To stop a turbomolecular pump, the operator lets air in by hand at half speed. This part is the valve. Depths in mm are inward from a flat seat, 18 across, on the pump's side.
- Pump: G1/8 thread from 1.15 to 14; hole closed at 17.
- An air passage of 4 diameter leaves the hole sideways, from 13.5 inward, and must stay open.
- Round the thread's mouth, a seal recess 14 across and 1.15 deep holds an O-ring, 10 bore and 1.5 cord.
- Shut: tight against 1 bar.
- Open: air must come gently, for the blades still turn at 45,000 rpm.
- Worked with bare fingers, no tools.
- 3,000 a year.

Fingers need a knob, and the seal needs a flat face; one turned piece of stainless 304 gives both. The knob is 16 mm across and 9 mm high, with ten flutes for grip. Its underside covers the seal recess and squeezes the O-ring by 23% before metal meets metal.

One turn lifts the knob by 0.9 mm and frees the O-ring. Air then enters a relief groove behind the thread, passes a single cross hole of 0.7 mm and leaves through a 4 mm bore in the shank. The small hole does the throttling: at about 20 L/s per cm² it passes some 0.08 L/s of room air, as long as the screw stays in its thread. A little more creeps along the thread.

The shank is 12.5 mm long, so it stops 1 mm short of the side passage.

CAD program (build123d, mm):

```python
"""Vent screw."""

from collections import namedtuple
from build123d import *

Groove = namedtuple("Groove", "root z width")
Thread = namedtuple("Thread", "d pitch angle", defaults=[60])
G18 = Thread(9.73, 0.907, 55)
LEAD_IN = 0.7


def section(*corners, foot=0):
    """Half section of a round piece from corners (diameter, height[, chamfer]): out, up the outside, down the inside."""
    spots = [Vector(d / 2, z - foot) for d, z, *_ in corners]
    points = []
    for k, (spot, corner) in enumerate(zip(spots, corners)):
        neighbours = spots[k - 1], spots[(k + 1) % len(spots)]
        points += [spot + (n - spot).normalized() * corner[2] for n in neighbours] if any(corner[2:]) else [spot]
    return [(round(p.X, 4), round(p.Y, 4)) for p in points]


BODY_D = 91
PORT_Z = 41.5
VENT_KNOB_D = 16
VENT_KNOB_H = 9
VENT_SHANK = 12.5
VENT_WAY_D = 4
VENT_RELIEF = Groove(8.4, -2.5, 2.5)
RESTRICTOR_D = 0.7
FLUTES, FLUTE_D, FLUTE_CIRCLE = 10, 3, 17.4
VENT = section(
    (VENT_WAY_D, -VENT_SHANK), (G18.d, -VENT_SHANK, LEAD_IN), (G18.d, 0), (VENT_KNOB_D, 0, 0.2), (VENT_KNOB_D, VENT_KNOB_H, 0.5),
    (0, VENT_KNOB_H), (0, 0), (VENT_WAY_D, 0))


def port(angle, radius, z=PORT_Z):
    """A plane that faces away from the z axis, at an angle round it: its z outward, its y up."""
    out = Vector(1, 0).rotate(Axis.Z, angle)
    return Plane(out * radius + (0, 0, z), x_dir=out.rotate(Axis.Z, 90), z_dir=out)


FLUTE_SPOTS = PolarLocations(FLUTE_CIRCLE / 2, FLUTES).locations
UP = (Align.CENTER, Align.CENTER, Align.MIN)


def turned(half_section, *grooves):
    """A half section revolved about z, less its outside grooves."""
    with BuildPart() as part:
        with BuildSketch(Plane.XZ):
            Polygon(*half_section, align=None)
            for groove in grooves:
                with Locations((groove.root / 2, groove.z)):
                    Rectangle(BODY_D, groove.width, align=Align.MIN, mode=Mode.SUBTRACT)
        revolve(axis=Axis.Z)
    return part.part


with BuildPart() as vent:
    add(turned(VENT, VENT_RELIEF))
    with Locations(port(0, 0, VENT_RELIEF.z / 2)):
        Cylinder(RESTRICTOR_D / 2, G18.d, align=UP, mode=Mode.SUBTRACT)
    with Locations(FLUTE_SPOTS):
        Hole(FLUTE_D / 2)

result = vent.part
```
